Behind a robot's dark visor, a depth camera sits just above a bright display. Reflections of the display blind it. Please design a mount that also shields the camera's view.

The origin is where the camera's axis meets the head frame's front face; z points forward. The camera measures 90 × 25 × 25 mm, its four edges along z are rounded to a radius of 5 mm, and its back belongs at z = 28. It has two M3 threads in its back, 45 mm apart, and the frame has matching holes. A USB plug of 12 × 6.5 mm leaves the middle of its back, through an opening in the frame. The camera sees 20° to each side and 17° up and down. The visor's inside is a sphere of 180.8 mm radius, centred 77 mm behind the origin and 92 mm below it. The display's top edge lies 17 mm below the axis and reaches to z = 10.

The head moves, so nothing hard may rub on the visor. One per robot, ten robots a year.

The hood has to meet a sphere off-centre while its walls follow the camera's view. That shape suits sintered PA12: it needs no mould at ten a year, and black paint kills stray reflections.

Its funnel starts as a box around the camera with 0.5 mm of room. From the camera's front it widens by 20° and 17°, so the 3 mm walls stay out of the picture. The feet behind it stay 4.5 mm above the display's edge.

The front edge stops 2.9 mm short of the visor and spreads into a brim that follows the sphere. The brim gives a 9 mm wide seat for a 4 mm foam strip, which the visor squeezes by about 28%. The foam shuts out light and is all that touches the visor.

Two feet carry the camera 28 mm off the frame. Long M3 screws pass through them and clamp frame, hood and camera together. A 24 × 18 mm opening between the feet lets the plug through.

The model, in CadQuery:

```python
"""Camera hood."""

import math
import cadquery as cq

HEAD_R = 187
HEAD_WALL = 3
FRAME_Y = 75
FRAME_T = 2
CAMERA_Z = 92
CAMERA, CAMERA_HOLES, CAMERA_STAND, HOOD_WALL, HOOD_FLARE, HOOD_GAP, HOOD_FOAM = (90, 25, 25), 45, 28, 3, (20, 17), 2.9, (9, 4)
METRIC = {2: (0.4, 2.4, 3.8), 2.5: (0.45, 2.9, 4.5), 3: (0.5, 3.4, 5.5), 4: (0.7, 4.5, 7), 5: (0.8, 5.5, 8.5), 6: (1, 6.6, 10), 8: (1.25, 9, 13), 10: (1.5, 11, 16)}

VISOR_R, VISOR_WALL = HEAD_R - HEAD_WALL - 0.1, 3.1


def hood_funnel(grow):
    """The room round the camera and its field of view, grown by a wall."""
    (width, height, depth), reach = CAMERA, 50
    wider, higher = (2 * reach * math.tan(math.radians(angle)) for angle in HOOD_FLARE)
    sections = []
    for z, x, y in ((-grow, 0, 0), (depth, 0, 0), (depth + reach, wider, higher)):
        section = (
            cq.Sketch()
            .rect(width + 1 + 2 * grow + x, height + 1 + 2 * grow + y)
            .vertices()
            .fillet(5 + grow)
            .reset()
        )
        sections.append(section.moved(cq.Location(cq.Vector(0, 0, CAMERA_STAND + z))))
    return cq.Workplane("XY").placeSketch(*sections).loft(ruled=True)


def inside_visor(gap):
    return (
        cq.Workplane("XY")
        .sphere(VISOR_R - VISOR_WALL - gap)
        .rotate((0, 0, 0), (0, 1, 0), 90)
        .translate((0, -CAMERA_Z, -FRAME_Y - FRAME_T))
    )


# It holds the camera close behind the visor, and keeps the display's light out of its view
outside, room, brim = hood_funnel(HOOD_WALL), hood_funnel(0), hood_funnel(HOOD_FOAM[0])
feet = (
    cq.Workplane("XY")
    .rarray(CAMERA_HOLES, 1, 2, 1)
    .box(10, CAMERA[1], CAMERA_STAND - 1, centered=(True, True, False))
    .edges("|Z")
    .fillet(3)
)
window = (
    cq.Workplane("XY")
    .box(24, 18, CAMERA_STAND + 1, centered=(True, True, False))
    .edges("|Z")
    .fillet(3)
)
screws = (
    cq.Workplane("XY")
    .rarray(CAMERA_HOLES, 1, 2, 1)
    .circle(METRIC[3][1] / 2)
    .extrude(CAMERA_STAND)
)

result = (
    brim
    .cut(inside_visor(HOOD_GAP + HOOD_WALL))
    .union(outside)
    .union(feet)
    .cut(room)
    .intersect(inside_visor(HOOD_GAP))
    .cut(window)
    .cut(screws)
)
```
